- Carries a half-cut display piston on a crosshead, through 60 mm of stroke.
- Datum: the crosshead's end face. It has a 6 mm socket, 9 mm deep.
- The piston's near face lies 87.5 mm away. The piston is 9 mm thick, with a 6 mm through hole.
- Both neighbours have a 2.5 mm cross hole for a spring pin, 4.5 mm in from the face that meets the rod. The two holes must line up, or the piston's cut face will look tilted.
- Between them the rod passes an open half groove of 7.3 mm diameter in the cylinder's end.
- Load: up to 100 N, push or pull.
- Visible, dry, handled now and then; 400 a year.

Length and angle both show, so both are built into the piece and nothing needs setting. The rod is turned from free-cutting steel, 7 mm across, with a 5.98 mm spigot at each end. The shoulders set the 87.5 mm between crosshead and piston.

Threaded ends would stop at a random angle and let the piston's cut face turn. Cross holes of 2.5 mm through both spigots, drilled parallel, fix the angle.

Each spigot is 8 mm long, 1 mm short of its hole, so the shoulder always seats first. At the cross hole about 13 mm² of steel is left, and 100 N gives under 8 MPa.

In the groove 0.15 mm of room is left beside the rod, since nothing has to seal there. The surface is blackened and oiled.

The part in FreeCAD (millimetres):

```python
"""Piston rod."""

import FreeCAD as App
import Part
from FreeCAD import Vector

PISTON_T = 9
PISTON_ROD_D = 7
PISTON_ROD_L = 87.5
SPIGOT_D = 6
SPIGOT_L = 8
SPIGOT_FIT = 0.02
CROSS_PIN_D = 2.5
CROSS_PIN_AT = PISTON_T / 2

spigots = Part.makeCylinder(
    (SPIGOT_D - SPIGOT_FIT) / 2,
    PISTON_ROD_L + 2 * SPIGOT_L,
    Vector(0, 0, -SPIGOT_L),
)
spigots = spigots.makeChamfer(
    0.5, [e for e in spigots.Edges if isinstance(e.Curve, Part.Circle)]
)

cross_pins = [
    Part.makeCylinder(
        CROSS_PIN_D / 2,
        2 * PISTON_ROD_D,
        Vector(-PISTON_ROD_D, 0, z),
        Vector(1, 0, 0),
    )
    for z in (-CROSS_PIN_AT, PISTON_ROD_L + CROSS_PIN_AT)
]

rod = Part.makeCylinder(PISTON_ROD_D / 2, PISTON_ROD_L).fuse(spigots).cut(cross_pins)

result = rod
Part.show(result)
```
